The nose cover of our balloon-launched aircraft carries the weather instruments and must come off for service. The pod behind it is two soft foam halves that hold no screw. Give the cover something to screw into.

Measure x aft from the nose, y from the centreline, z up. The halves are glued together round your part. Their inside there is a rounded section about 60 mm wide, from z = -35 to +13. You have x = 21.5 to 29, but at the keel only to 24.5: an air outlet 14 mm wide runs through the foam there, from x = 24.5 to 29.5, and must stay open. The cover's two 7 mm bosses end at x = 21.5, at y = ±23, z = -9, and 2.2 mm thread-forming screws come through them as far as x = 26.5. A hose and some leads pass within 16 mm of the centreline, between z = -20 and +3; at x = 26 the leads turn off to port, at z = -17.

Cover and instruments weigh about 50 g; allow a 10 g landing knock, so 5 N. Air is -60 to +40 C. We need 300 a year.

Foam can't hold a thread but it can be glued, so I spread the load round the whole opening. The part is a ring that follows the inside of the pod, 3 mm wide and 2.5 mm thick. Its edge gives roughly 180 x 2.5 = 450 mm² of bond, so 5 N is about 0.01 MPa. The open middle leaves the hose and leads free. The ring ends at x = 24, 0.5 mm short of the air outlet, so it can't grow thicker at the keel.

Two 5 mm bosses stand at y = ±23, each tied to the ring by a 4 mm lug. They run 6.5 mm aft from the front face, to x = 28, which gives the screws 5 mm of nylon and stays clear of the wall behind. The 1.7 mm pilot goes right through, so powder falls out and a screw can't bottom.

I sinter it in PA12. It takes thread-forming screws, and a shape that follows the pod's curve needs no tool. It's built lying flat with the bosses up.

The part in FreeCAD (millimetres):

```python
"""Nose frame. The pod's halves close on it, and the nose cap is screwed to it."""

import math
import FreeCAD as App
import Part
from FreeCAD import Vector

SEAM_DRAFT = 3
TAPPING_PILOT = 1.7
POD_ROWS = [
    (0, 14, -14, 3, -5, 2.8), (2, 22, -20, 7, -5, 2.9), (6, 28, -27, 11, -4, 3), (16, 33, -36, 15, -4, 3.2), (32, 35, -43, 20, -3, 3.4),
    (60, 38, -47, 25, -2, 3.4), (100, 41, -50, 30, 0, 3.3), (140, 44, -50, 34, 0, 3.1), (200, 44, -50, 35, 0, 3.1), (250, 41, -46, 33, 0, 3),
    (285, 34, -39, 26, -3, 2.8), (320, 23, -29, 13, -7, 2.4), (352, 11, -21, 1, -10, 2)]
CAP_END = 16
POD_WALL = 4
WEATHER_BAY_END, BAYS = 30, ((34, 163), (168, 282))  # weather stack, battery, avionics
NOSE_FRAME = (21.5, 24)
FRAME_RIM = 3
NOSE_SCREWS = (23, -9)
POST_D = 5


def sin(degrees):
    return math.sin(math.radians(degrees))


def cos(degrees):
    return math.cos(math.radians(degrees))


def tan(degrees):
    return math.tan(math.radians(degrees))


def block(x0, x1, y0, y1, z0, z1):
    """A box between its faces."""
    return Part.makeBox(x1 - x0, y1 - y0, z1 - z0, Vector(x0, y0, z0))


def pod_row(x):
    """Half width, keel, crown, widest line and fullness at a station, on curves that never overshoot the rows."""
    k = min(max(sum(row[0] <= x for row in POD_ROWS) - 1, 0), len(POD_ROWS) - 2)
    rates = [[(v - u) / (b[0] - a[0]) for u, v in zip(a, b)] for a, b in zip(POD_ROWS, POD_ROWS[1:])]
    slopes = [rates[0], *([2 * p * q / (p + q) if p * q > 0 else 0 for p, q in zip(a, b)] for a, b in zip(rates, rates[1:])), rates[-1]]
    h = POD_ROWS[k + 1][0] - POD_ROWS[k][0]
    t = (x - POD_ROWS[k][0]) / h
    return [(1 + 2 * t) * (1 - t) ** 2 * a + t * (1 - t) ** 2 * h * p + t * t * (3 - 2 * t) * b + t * t * (t - 1) * h * q
            for a, b, p, q in zip(POD_ROWS[k], POD_ROWS[k + 1], slopes[k], slopes[k + 1])][1:]


def spline(points, first, last):
    """A cubic spline through the points, one unit of parameter apart, with the given end derivatives."""
    n = len(points) - 1
    slopes = [first, *((points[k + 1] - points[k - 1]) * 0.5 for k in range(1, n)), last]
    for _ in range(50):
        for k in range(1, n):
            slopes[k] = ((points[k + 1] - points[k - 1]) * 3 - slopes[k - 1] - slopes[k + 1]) * 0.25
    after = [p + m * (1 / 3) for p, m in zip(points, slopes)]
    before = [p - m * (1 / 3) for p, m in zip(points, slopes)]
    poles = [points[0], after[0], *(after[k] * 2 - before[k + 1] for k in range(1, n)), before[n], points[n]]
    curve = Part.BSplineCurve()
    curve.buildFromPolesMultsKnots(poles, [4] + [1] * (n - 1) + [4], [float(k) for k in range(n + 1)], False, 3)
    return curve.toShape()


def pod_section(x, grow=0, shift=0):
    """The pod's section. Keel and crown leave the seam at the draft angle."""
    half, keel, crown, mid, belly = pod_row(x)
    half, keel, crown, lean, fine = half + grow, keel - grow, crown + grow, tan(SEAM_DRAFT), []
    for k in range(401):
        angle = 180 * k / 400 - 90
        power, high = (belly, keel - mid) if angle < 0 else (1 + belly / 2, crown - mid)
        out = abs(cos(angle)) ** (2 / power) if 0 < k < 400 else 0
        fine.append(Vector(x + shift, half * out, mid + (high - math.copysign(lean * half * out, high)) * abs(sin(angle)) ** (2 / power)))
    run = [0]
    for a, b in zip(fine, fine[1:]):
        run.append(run[-1] + (b - a).Length)
    points = [fine[0]]
    for k in range(1, 12):
        s = run[-1] * k / 12
        i = sum(r <= s for r in run) - 1
        points.append(fine[i] + (fine[i + 1] - fine[i]) * ((s - run[i]) / (run[i + 1] - run[i])))
    points.append(fine[-1])
    first, last = [Vector(0, way, lean).normalize() * (run[-1] / 12) for way in (1, -1)]
    side = spline(points, first, last)
    return Part.Wire([side, side.mirror(Vector(0, 0, 0), Vector(0, 1, 0))])


def pod_form(start, end, grow=0):
    steps = max(round((end - start) / 16), 2)
    sections = [pod_section(start + (end - start) * k / steps, grow) for k in range(steps + 1)]
    return Part.makeLoft(sections, True, False, False, 8)


def pod_inside():
    return pod_form(CAP_END - 4, BAYS[1][1] + 6, -POD_WALL)


(start, end), (side, z) = NOSE_FRAME, NOSE_SCREWS
frame = block(start, end, -50, 50, -50, 50).common(pod_inside())
opening = Part.Face(pod_section(start, -POD_WALL - FRAME_RIM, -1))
frame = frame.cut(opening.extrude(Vector(end - start + 2, 0, 0)))
for y in (-side, side):
    lug = block(start, end, *sorted((y, y + math.copysign(5, y))), z - 2, z + 2)
    post = Part.makeCylinder(POST_D / 2, WEATHER_BAY_END - 2 - start, Vector(start, y, z), Vector(1, 0, 0))
    pilot = Part.makeCylinder(TAPPING_PILOT / 2, WEATHER_BAY_END - start, Vector(start, y, z), Vector(1, 0, 0))
    frame = frame.fuse(lug).fuse(post).removeSplitter().cut(pilot)

result = frame
Part.show(result)
```
